- Gives an M24 hoist ring something to screw into at the end of a 6 t vehicle, for craning, lashing and towing.
- It sits between two upright girder webs whose facing sides are 385 and 583 mm from the vehicle's centreline, right behind an 8 mm end plate. All three are structural steel.
- The ring's screw comes through a 26 mm hole in the end plate, 484 mm from the centreline and 430 mm above the floor.
- Pull: 30 kN in any direction, since two of the four rings may carry the whole vehicle.
- Free depth behind the end plate: 80 mm.
- Painted steel surroundings, indoors. 48 a year.

A piece of flat bar does this job. It is S355, sawn to 198 mm so that it fills the gap between the webs and can be welded to both. It is 100 mm high and 25 mm thick, with one M24 thread through its middle, tapped before welding while the piece is still easy to hold.

The thickness gives the screw about one diameter of thread. A straight outward pull of 30 kN bends the bar between the webs: 30 kN x 198 / 4 = 1.5 kNm. Beside the thread 76 mm of the height is left, so the stress is about 190 MPa, roughly half of yield. That leaves out any help from the end plate in front.

The part in CadQuery (millimetres):

```python
"""Towing block. The origin is on the thread's axis, in the face that lies against the end plate:
x runs across the vehicle from web to web, y is upright, and z points away from the end plate."""

import cadquery as cq

SEAM = 370
WEB_T = 15
OUTER_WEB_Y, INNER_WEB_Y = 598, SEAM + WEB_T  # their outboard faces
GIRDER_ROOM = OUTER_WEB_Y - WEB_T - INNER_WEB_Y
TOW_BLOCK = (GIRDER_ROOM, 100, 25)

result = (
    cq.Workplane("XY")
    .box(*TOW_BLOCK, centered=(True, True, False))
    .faces(">Z")
    .workplane(origin=(0, 0, 0))
    .hole(24)
)
```
